Solvent vapour in the front of a cabinet must not pass the edge of an upright partition into the electrics behind. Design the seal for that edge. Datum: middle of the cabinet's floor; heights go up from it.

The partition's flat front face spans x = ±170.35 and heights 2 to 445. The lid's inner face is at 446.5. The side walls are at x = ±173.5 between heights 20 and 430. Below 20 the floor's flanges narrow the space to ±171.2; above 430 the lid's flanges narrow it to ±171.4. Between flanges and side walls there are slits, up to 0.3 wide at the floor's flanges and 0.6 at the lid's. Fittings touch the partition only within x = ±158 and between heights 40 and 405.

The partition, seal attached, is lowered in from above before the lid goes on. There is no pressure difference to hold. Quantity: 30 a year.

The gaps to close are 0.85 to 3.15 mm wide and change at the flanges, so a soft frame that follows each step suits better than a straight strip. It is cut by laser in one piece from 5 mm self-adhesive, closed-cell EPDM foam, with no joints at the corners.

The outline stands 1.3 beyond every neighbouring face, so its edge is squeezed by that much at floor, lid, walls and flanges. The band reaches 13 inward from walls, floor and lid. That leaves about 10 mm stuck to the partition at the sides and 11 at the bottom, and stays clear of the fittings at 158. The corners are rounded to 6.

Foam alone would miss one path: it ends at the flanges' inner faces, so vapour could still pass round it through the slits behind them, 0.3 wide at the floor and 0.6 at the lid. Grease closes these, as they are too narrow for foam. Before walls and lid go on, the outer face of each side flange gets an upright stripe of silicone grease in line with the foam, 10 wide, 1 thick and as high as the flange. That is thicker than either slit is wide, so the grease fills it from face to face. The lid's stripes are renewed whenever it has been off.

The model, in build123d:

```python
"""Partition gasket. y points up and the cabinet's floor is at y = 12, so y is the brief's height plus 12; z = 0 is the face stuck to the partition."""

from build123d import *

CUT = Mode.SUBTRACT
WIDTH = 350
TOP = 460
FOOT_H = 10
SHEET, BASE_T = 1.5, 2  # bends have an inside radius of one thickness
LID_PLAY = 0.6  # all round, so that it drops in: two coats of powder take 0.14 of it, and the folds scatter by 0.3
BASE_PLAY = 0.3  # all round: the open shell springs over the base, and is screwed tight on it
BASE_FLANGE = 22
LID_FLANGE = 18
GASKET_T, GASKET_W, GASKET_SQUEEZE = 5, 13, 1.3  # seals the partition to base, shell and lid; grease fills the slits behind the side flanges

floor, roof, wall = FOOT_H + BASE_T, TOP - SHEET, WIDTH / 2 - SHEET
steps = [(wall - BASE_PLAY - BASE_T, floor, roof), (wall - LID_PLAY - SHEET, FOOT_H + BASE_FLANGE, roof), (wall, FOOT_H + BASE_FLANGE, TOP - LID_FLANGE)]
with BuildPart() as gasket:
    with BuildSketch():
        for half, low, high in steps:
            with Locations((0, (low + high) / 2)):
                Rectangle(2 * (half + GASKET_SQUEEZE), high - low + 2 * GASKET_SQUEEZE)
        with Locations((0, (floor + roof) / 2)):
            RectangleRounded(2 * wall + 2 * GASKET_SQUEEZE, roof - floor + 2 * GASKET_SQUEEZE, 6, mode=Mode.INTERSECT)
            RectangleRounded(2 * (wall - GASKET_W), roof - floor - 2 * GASKET_W, 6, mode=CUT)
    extrude(amount=GASKET_T)

result = gasket.part
```
